Please design the bright trim ring of the fuel gauge in a car instrument cluster. It finishes the front edge of a round tube moulded in PC-ABS.

Take the tube's axis and the front face of its inner lip as datum. The lip is 1.6 mm thick. Its bore is 21.8 mm in radius at the front and 21.3 mm at the back. Behind it the tube is open to 22.3 mm radius and widens further back. The tube's outside is 24.1 mm in radius at the front, and the ring must not overhang it.

The driver looks through the ring at a scale, so at least Ø39 mm must stay clear. The ring may stand up to 2 mm in front of the lip.

Nobody touches it behind the window; it only has to stay put and not rattle, from -30 to 85 °C. It is fitted from the front, and the back of the lip is within reach of a tool. We need 300,000 a year.

A ring that must never rattle is best fixed without play, and the lip's back can be reached. So the ring is heat-staked: three lugs pass the lip and are melted over behind it. PC-ABS softens cleanly for this, takes silver paint, and grows with the tube.

The face is 3.4 mm wide and 1.6 mm thick, from Ø39.8 to Ø46.6, inside the tube's outline. Its inner edge slopes back 0.8 mm and its outer edge has a 0.4 mm bevel.

A neck, 21.1 mm in outer radius at the shoulder and 21.0 at its end, fills the lip's depth. It leaves 0.3 mm at the tightest point for paint and tolerance.

The lugs are 6 mm long round the neck. They are moulded straight, 1 mm thick and 2.1 mm high, so the tool needs no slides. Staked, the same volume becomes a head 1 mm thick that reaches 22.1 mm radius. It grips 0.8 mm of lip and still clears the tube.

The model, in CadQuery:

```python
"""Small ring, drawn as staked in place. For the mould, the lugs are straight: 1 thick and 2.1 high.

z = 0 is the ring's front face; the front face of the tube's lip is at z = -1.6.
"""

from math import degrees
import cadquery as cq

RING_W, RING_T, LIP_T = 3.4, 1.6, 1.6
NECK_T, LUG_L, HEAD_W, HEAD_T = 1.2, 6, 2.2, 1  # lugs on the neck are heat-staked over the back of the lip
LIP_BACK = -RING_T - LIP_T


def turned(profile):
    """A profile of (r, z) points, revolved about z."""
    return cq.Workplane("XZ").polyline(profile).close().revolve(360, (0, 0), (0, 1))


radius = 23.3
lugs = 3

bore = radius - RING_W
neck = bore + NECK_T
width, length = HEAD_W - 0.1, HEAD_T
lug = (
    cq.Workplane("XZ", origin=(bore + 0.1, 0, LIP_BACK))
    .rect(width, -length, centered=False)
    .revolve(degrees(LUG_L / neck), (-bore - 0.1, 0), (-bore - 0.1, 1))
)
part = turned([(bore, -0.8), (neck, 0), (radius - 0.4, 0), (radius, -0.4), (radius, -RING_T), (neck, -RING_T), (neck - 0.1, LIP_BACK), (bore + 0.1, LIP_BACK)])
for i in range(lugs):
    part = part.union(lug.rotate((0, 0, 0), (0, 0, 1), 40 + i * 360 / lugs))

result = part
```
